An underwater vehicle's hull splits in two. This part joins and seals the shells, and carries a tow yoke and the chassis. Datum: hull axis and the part's mid-plane, plus is forward; angles run from port upward.
- Shells: end faces at +8 and -8 mm, bearing from radius 121.7 to 125. Sealing bores 240, widened to 242.4 over the first 18.5 mm (front) and 12.5 mm (rear).
- Front shell, removable: twelve M4 at +22, every 30° from 15°; 4 mm key at +21, 270°. Rear shell, bonded: one M4 at -15, 270°.
- Yoke, each side: 12 mm pin with M8 stud, shoulder 113 mm from the axis; 12 mm stop screw with M10 end, shoulder 110 mm out and 41 lower. Saddles of radius 125.3 sit round both.
- Four M6 chassis rods from the front, radius 101, at 30, 150, 250, 290°.
- Leads need a 160 mm opening.
- Seawater at 3.0 MPa; up to 600 N on one pin, 142 mm out.
- 20 a year.

The sea presses the shells together with 3.0 x π x 125² = 147 kN. A raised band 16 mm wide takes that on its two faces, at about 58 MPa, so the screws only hold the front shell on.

I turn it from a forged 6061-T6 ring, which wastes less than a solid disc, and hard anodise it. The M4 thread at -15 is masked and stays bare, because its screw also connects the ring electrically to the rear shell and its anode, and the coating would insulate it. Spigots reach 40 mm forward and 27 aft. The removable side gets two O-ring grooves and the bonded side one. Their root radius of 117.2 squeezes 3.5 mm cord by a fifth.

All threads for the shells lie outside the seals, on lands that fill the widened mouths. They are blind and leave 3 mm to the bore.

Under the band a web runs in to radius 91. It gives the rods their thread and the yoke blind seats: the 12 mm pin sits 12.3 mm deep, so its plain shank takes the bending, 600 x 16.7 / 170 = 59 MPa. Cut edges are broken 0.3 mm for hands and leads.

The model, in CadQuery:

```python
"""Joint ring."""

from math import cos, radians, sin
import cadquery as cq

PITCH = {2: 0.4, 3: 0.5, 4: 0.7, 5: 0.8, 6: 1, 8: 1.25, 10: 1.5}
EDGE_BREAK = 0.3  # on cut edges that a hand or a lead meets
BAND, BAND_R = 16, 125.3
JOINT_R, JOINT_PLAY = 120, 0.1
MOUTH_R = 121.2
FRONT_MOUTH = 18.5
REAR_MOUTH = 12.5
FRONT_SPIGOT, REAR_SPIGOT = 40, 27
SPIGOT_BORE_R, WEB_R = 109, 91
JOINT_GROOVES = (-30, 31, 39)  # aft edges
JOINT_GROOVE, JOINT_ROOT_R = 4.8, 117.2  # for 3.5 cord
SHELL_SCREW_AT, SHELL_THREAD = 22, 7.3
SHELL_SCREW_ANGLES = range(15, 360, 30)
KEEL, BOND_SCREW_AT = 270, -15  # one screw clocks the rear shell, and bonds the ring to it and to its anode
KEY_AT = 21
KEY_HOLE = 6.8
PIVOT_D = 12
PIVOT_SEAT = 113
PIVOT_THREAD = 13
BLOCK_FACE = 135
STOP_R = 41
STOP_SHANK = 25
STOP_THREAD = 18.5
STOP_SEAT = BLOCK_FACE - STOP_SHANK
ROD_CIRCLE_R = 101
ROD_ANGLES = (30, 150, 250, 290)


def polar(r, angle):
    return r * cos(radians(angle)), r * sin(radians(angle))


def around(r, angles, z=0):
    return [cq.Location((*polar(r, a), z)) for a in angles]


def radial(r, angles, z=0):
    """Places on a cylinder, with Z pointing outward."""
    return [cq.Location((0, 0, 0), (0, 0, 1), a) * cq.Location((r, 0, z), (0, 1, 0), 90) for a in angles]


def groove(r, root, start, end):
    return (r, start), (root, start), (root, end), (r, end)


def rims(part, r):
    """The circular edges of radius r, along Z."""
    return part.edges("%CIRCLE").filter(lambda edge: abs(edge.radius() - r) < 0.01).sort(lambda edge: edge.Center().z).vals()


def drilled(part, places, d, depth):
    drill = cq.Workplane("XY", origin=(0, 0, -depth)).circle(d / 2).extrude(depth + 0.3).val()
    for place in places:
        part = part.cut(cq.Workplane(obj=drill.moved(place)))
    return part


def core_depth(size, thread):
    return thread + 2.5 * PITCH[size]


def tapped(part, places, size, thread):
    part = drilled(part, places, size, thread)
    return drilled(part, places, size - PITCH[size], core_depth(size, thread))


LAND_R = MOUTH_R - JOINT_PLAY
RING_THREADS = radial(LAND_R, SHELL_SCREW_ANGLES, SHELL_SCREW_AT) + radial(LAND_R, [KEEL], BOND_SCREW_AT)
YOKE_SEATS = ((0, PIVOT_SEAT, 8, PIVOT_THREAD), (STOP_R, STOP_SEAT, 10, STOP_THREAD))  # under the axis, floor, thread and its depth

r, half, step = JOINT_R - JOINT_PLAY, BAND / 2, MOUTH_R - JOINT_R
aft, front, aft_land, front_land = -half - REAR_SPIGOT, half + FRONT_SPIGOT, -half - REAR_MOUTH, half + FRONT_MOUTH
seals = [groove(r, JOINT_ROOT_R, z, z + JOINT_GROOVE) for z in JOINT_GROOVES]
part = (
    cq.Workplane("XZ")
    .polyline([(SPIGOT_BORE_R, aft), (r - 1, aft), (r, aft + 2), *seals[0], (r, aft_land), (LAND_R, aft_land + step), (LAND_R, -half), (BAND_R, -half), (BAND_R, half),
               (LAND_R, half), (LAND_R, front_land - step), (r, front_land), *seals[1], *seals[2], (r, front - 2), (r - 1, front),
               (SPIGOT_BORE_R, front), (SPIGOT_BORE_R, half), (WEB_R, half), (WEB_R, -half), (SPIGOT_BORE_R, -half)])
    .close()
    .revolve(360, (0, 0, 0), (0, 1, 0))
)
bores = rims(part, SPIGOT_BORE_R)
part = part.newObject([*rims(part, BAND_R), *rims(part, WEB_R), bores[0], bores[-1]]).chamfer(EDGE_BREAK)
part = tapped(part, RING_THREADS, 4, SHELL_THREAD)
part = drilled(part, radial(LAND_R, [KEEL], KEY_AT), 4, KEY_HOLE)
part = drilled(part, around(ROD_CIRCLE_R, ROD_ANGLES, half), 6, BAND)
for down, floor, size, depth in YOKE_SEATS:
    below = cq.Location((0, -down, 0))
    part = drilled(part, [below * place for place in radial(BAND_R, (0, 180))], PIVOT_D, BAND_R - floor)
    part = tapped(part, [below * place for place in radial(floor, (0, 180))], size, depth)

result = part
```
